A crusher's knife disc, 600 mm across and 25 mm thick with a 100 mm bore, must be held true on its shaft and driven at 1,941 rpm with up to 308 N m, while its knives, reaching out to a radius of 277 mm, pass fixed anvils at 0.6 mm. From the disc's front face the shaft offers a 64.98 mm seat (65 g6) 110 mm long to the rear, with an 18 x 11 x 70 mm key standing 4 mm proud, then an M65 x 2 thread with a lock nut, and a 76 mm collar 24 mm long to the front. The casing's wall has a 104 mm hole round the shaft, which must not let a fingertip in; the wall lies 12 to 18 mm in front of the disc in its lower half and 14.5 to 20.5 mm in its upper half, wood dust is everywhere, the rotor must slide off for service, and 300 are made a year.

A disc only 25 mm thick would sit poorly on the shaft by itself. An H7 bore on the g6 seat has up to 0.059 mm of play, so it could tilt by 0.059 x 277 / 25 = 0.65 mm at the knives' tips, more than their whole gap. The hub uses the full 110 mm of seat, which cuts that to 0.15 mm. The lock nut holds it against the collar, as the log pushes the disc to the rear.

Its front 25 mm is a 99.9 mm spigot in the disc. Behind that it steps up to 110 mm and bears on the disc's rear face. The key presses on the keyway with 308 N m / 32.5 mm = 9.5 kN, or 46 MPa over 52 x 4 mm.

In front, a nose of 96 mm outside diameter and 16 mm length reaches into the casing's hole and leaves a slot of 4 mm. Its 78 mm bore clears the shaft's collar by 1 mm all round.

The hub is turned from thick S355 tube, which welds well to the disc. Welding distorts the bore, so it is finished to H7 and the keyway broached after stress relief.

The model, in CadQuery:

```python
"""Hub. The face that meets the shaft's collar lies on z = 0."""

import cadquery as cq

EDGE = 1  # chamfer on turned edges
AIR_HOLE_D = 104
DISC_T = 25
HUB_D, HUB_L, DISC_BORE, SPIGOT_PLAY = 110, 110, 100, 0.1
NOSE_GAP = 4  # the hub's nose fills the front air hole but for this slot, which passes no fingertip (ISO 13857)
NOSE_D, NOSE_L, NOSE_BORE = AIR_HOLE_D - 2 * NOSE_GAP, 16, 78  # over the shaft's collar
HUB_SEAT_D = 65
HUB_KEY = (18, 11, 70, 7, 4.4)

hub = (
    cq.Workplane("XY")
    .circle((DISC_BORE - SPIGOT_PLAY) / 2)
    .extrude(DISC_T)
    .faces(">Z")
    .workplane()
    .circle(HUB_D / 2)
    .extrude(HUB_L - DISC_T)
    .faces(">Z")
    .workplane()
    .hole(HUB_SEAT_D)
    .faces("<Z or >Z")
    .edges()
    .chamfer(EDGE)
)

nose = (
    cq.Workplane("XY")
    .circle(NOSE_D / 2)
    .circle(NOSE_BORE / 2)
    .extrude(-NOSE_L)
    .faces("<Z")
    .edges()
    .chamfer(EDGE)
)

keyway = cq.Workplane("XY").box(
    HUB_SEAT_D / 2 + HUB_KEY[4], HUB_KEY[0], HUB_L, centered=(False, True, False)
)

result = hub.union(nose).cut(keyway)
```
